A small halogen capsule has to sit deep inside a lamp house, yet be drawn out from the front in one piece with its mount. Please design the mount.

All sizes are from the capsule's axis and the seat face. The filament belongs on the light beam, 37 mm behind the seat. The glass is 9 mm across and reaches 12 mm each way from the filament; the 7 mm nearest the seat are a flat pinch, 8 x 3 mm, with two sleeved leads of 1.8 mm. The light passes through an 11 mm opening centred on the filament, which must stay free.

The lamp house has a bore of 14 mm for the first 8 mm and 13.5 mm beyond. There are M3 threads 11 mm above and below. A 3 mm pin, centred 13.7 mm to one side, sets rotation; opposite it the seat ends at 14.5 mm. Each capsule is aligned while lit, then fixed for life. It gives 5 W. 1,000 a year.

The capsule's foot lies 25 mm behind the seat, so a plain flange can't reach it. The ring carries a stem 12.5 mm across that ends 30 mm behind the seat. It surrounds 5 mm of the pinch and stops 1.5 mm short of the light's opening.

The stem's 10.5 mm bore leaves room to shift the pinch while the filament is aligned. Silicone then fills the bore round pinch and leads. The stem's wall is 1 mm, and it clears the 13.5 mm bore by 0.5 mm all round.

Only a short spigot, 13.94 mm across and 4 mm long, does the centring. The flange is 29 mm across, as far as the seat goes, and 4 mm thick. A flat 12 mm from the axis faces the pin with 0.2 mm of play. Alone it would let the ring turn almost 10° each way, so it only keeps the ring from going in half a turn round. The two screws, in 3.4 mm holes 11 mm from the axis, hold the rotation to about 1° each way.

It is turned from 6061 bar; flat and screw holes are milled. Black anodising keeps stray light down near the filament.

The model, in build123d:

```python
"""Tungsten ring. The seat face is z = 0; +Z points out of the lamp house, +Y is up, and the pin is on the -X side."""

from build123d import *

clear_m3 = 3.4
spigot_l = 4
spigot_play = 0.06
vis_bore = 14
vis_screw_r = 11
vis_ring_d, vis_ring_t, vis_flat = 29, 4, 12
stem_d = 12.5
stem_bore = 10.5
stem_l = 30


def rectangle(x0, x1, y0, y1, r=0):
    with BuildSketch() as s:
        with Locations(((x0 + x1) / 2, (y0 + y1) / 2)):
            RectangleRounded(x1 - x0, y1 - y0, r) if r else Rectangle(x1 - x0, y1 - y0)
    return s.sketch


def outline(*corners):
    """A polygon through (x, y) or (x, y, radius)."""
    with BuildSketch() as s:
        Polygon(*[c[:2] for c in corners], align=None)
        for x, y, r in (c for c in corners if c[2:] and c[2]):
            fillet(s.vertices().sort_by_distance((x, y, 0))[0], r)
    return s.sketch


def rod(plane, places, d, length, taper=0):
    with BuildPart() as p:
        with BuildSketch(plane):
            with Locations(*places):
                Circle(d / 2)
        extrude(amount=length, taper=taper)
    return p.part


def turned(*profile):
    with BuildPart() as p:
        with BuildSketch(Plane.XZ):
            add(outline(*profile))
        revolve(axis=Axis.Z)
    return p.part


def lamp_ring(d, t, spigot, bore, screw_r):
    """A flange on the lamp house's seat, and a spigot in its bore. The bulb is aligned in it, then potted."""
    r = (spigot - spigot_play) / 2
    with BuildPart() as p:
        add(turned((bore / 2, -spigot_l), (r - 0.4, -spigot_l), (r, 0.4 - spigot_l), (r, 0), (d / 2, 0), (d / 2, t - 0.3), (d / 2 - 0.3, t), (bore / 2, t)))
        add(rod(Plane.XY, [(0, screw_r), (0, -screw_r)], clear_m3, t), mode=Mode.SUBTRACT)
    return p.part


with BuildPart() as p:
    add(lamp_ring(vis_ring_d, vis_ring_t, vis_bore, stem_bore, vis_screw_r))
    add(turned((stem_bore / 2, -stem_l), (stem_d / 2, -stem_l), (stem_d / 2, -spigot_l), (stem_bore / 2, -spigot_l)))
    with BuildSketch():  # the flat faces the key pin
        add(rectangle(-20, -vis_flat, -20, 20))
    extrude(amount=vis_ring_t, mode=Mode.SUBTRACT)

result = p.part
```
